Each end of a 12 mm air cylinder needs an elastic stop for the piston.

It sits in the cover's spigot, in a round seat of 10.6 mm, 2.1 mm deep, which widens to 11.2 mm over the last 0.8 mm above its floor. A 7.2 mm air gallery opens in the middle of the floor. The spigot's flat tip, level with the mouth of the seat, is metal and should not be struck in normal running.

The piston face is 11.7 mm across. A 6 mm rod or a 6.3 mm nose passes through the centre. It arrives with 0.07 J while air still pushes with up to 113 N. When it starts back, air from the gallery must reach the whole piston face at once.

Whatever stands above the tip lengthens the cylinder, so keep it low. We need 20,000 a year.

The stop must absorb 70 N mm plus the work of 113 N in under a millimetre. That calls for a stiff elastomer: TPU of 98 Shore A, injection moulded.

A ring of 10.4 x 7.2 mm has 44 mm² of face and matches the gallery. At 3 mm high and about 50 MPa, its stiffness is 50 × 44 / 3 ≈ 740 N/mm. It then gives about 0.62 mm, with a peak near 450 N or 10 MPa. It stands 0.9 mm above the tip, so nearly 0.3 mm remains before metal meets metal.

A bead of 11.2 mm, 0.8 mm high, snaps into the widened floor of the seat. Its lower edge is chamfered to help it in, and the mould parts where that chamfer ends. Four grooves across the top, 1 mm wide and 0.5 mm deep, give 2 mm² of air passage under a resting piston.

The model, in OpenSCAD:

```openscad
// Cushion. An elastic end stop; the vents let air onto the whole piston while it rests there.

$fn = 96;

eps = 0.01;

LEAD = 0.3;  // chamfer on the bead's lower edge
GALLERY_D = 7.2;  // leads the air along the axis and through the cushion
CUSHION_OD = 10.4;
CUSHION_ID = GALLERY_D;
CUSHION_T = 3;
CUSHION_BEAD_D = 11.2;  // snaps into a groove at the floor of its seat
CUSHION_BEAD_L = 0.8;
CUSHION_VENTS = 4;
CUSHION_VENT_W = 1;
CUSHION_VENT_L = 0.5;

r = CUSHION_OD / 2;
hole = CUSHION_ID / 2;
bead = CUSHION_BEAD_D / 2;

module cushion() {
    difference() {
        rotate_extrude()
            polygon([
                [hole, 0],
                [bead - LEAD, 0],
                [bead, LEAD],
                [bead, CUSHION_BEAD_L],
                [r, CUSHION_BEAD_L],
                [r, CUSHION_T],
                [hole, CUSHION_T]
            ]);

        for (i = [0 : CUSHION_VENTS - 1])
            rotate([0, 0, i * 360 / CUSHION_VENTS])
                translate([r / 2, -CUSHION_VENT_W / 2, CUSHION_T - CUSHION_VENT_L])
                    cube([r, CUSHION_VENT_W, CUSHION_VENT_L + eps]);
    }
}

cushion();
```
